Three short shafts in a small gearbox each turn in two plain bearings, one at either end. All six bearings should be the same piece.

- Journal: hardened and ground steel, 5.96 mm across, 7 mm long.
- Housing: aluminium boss 15 mm across, with a seat bored to suit the bearing.
- The shaft's shoulder stands 1.7 mm from the housing face. A hardened washer, 12 mm across and 0.5 mm thick, runs between, with 0.2 mm of end play.
- Worst radial load 440 N at 32 r/min; the fastest shaft turns at 320 r/min under less than 80 N.
- No relubrication in ten years; gear grease is nearby.
- 18,000 a year.

Slow shafts, no relubrication and 18,000 pieces a year point to oil-filled bronze, sintered and sized. The shape then comes straight from the press.

The bore is 6.00 mm, for 0.04 mm of running play. Chamfers apart, the journal bears over about 5.7 mm: 440 / (6 × 5.7) = 12.9 MPa. That is high for this bronze, but the journal slides at only 10 mm/s, so pressure times speed is 0.13 MPa m/s, and at most 0.24 on the fastest shaft, against a usual limit near 1.8. Wear over ten years still needs a test.

Outside, 10.04 mm gives a 0.04 mm press in a 10 mm seat and leaves 2.5 mm of aluminium round it. Left free, the bore would close by about 0.02 mm under that press and lose half its running play, so each bearing must be pressed in on a sizing mandrel that keeps the bore at 6.00 mm. A collar 12 mm across and 1 mm thick sets the depth and matches the washer that runs on it.

Each chamfer ends in a small flat land, so the press punch has no feather edge.

CAD program (CadQuery, mm):

```python
"""Gear bush."""

import cadquery as cq

LEAD_IN = 0.3
BUSH_PRESS = 0.04
JOURNAL_D = 6
BUSH_D = 10
BUSH_L = 7
COLLAR_D = 12
COLLAR_T = 1


def section(outside, inside):
    """The half section of a turned piece from its (diameter, z) outlines, both in rising z."""
    return cq.Workplane("XZ").polyline([(d / 2, z) for d, z in outside + inside[::-1]]).close()


GEAR_BUSH = (JOURNAL_D, BUSH_D + BUSH_PRESS, BUSH_L, COLLAR_D, COLLAR_T)


def bush_outlines(bore, d, length, collar_d, collar_t):
    """The collar stands on z = 0 and the body hangs below."""
    end, land = collar_t - length, 0.3  # each chamfer ends in a land, so that the punch has no feather edge
    outside = [(d - land - 2 * LEAD_IN, end), (d - land, end + LEAD_IN), (d, end + LEAD_IN), (d, 0), (collar_d, 0), (collar_d, collar_t)]
    mouth = [(bore + land + 2 * LEAD_IN, 0), (bore + land, LEAD_IN), (bore, LEAD_IN)]
    return outside, [(x, end + z) for x, z in mouth] + [(x, collar_t - z) for x, z in mouth[::-1]]


bush = section(*bush_outlines(*GEAR_BUSH)).revolve(360, (0, 0, 0), (0, 1, 0))

result = bush
```
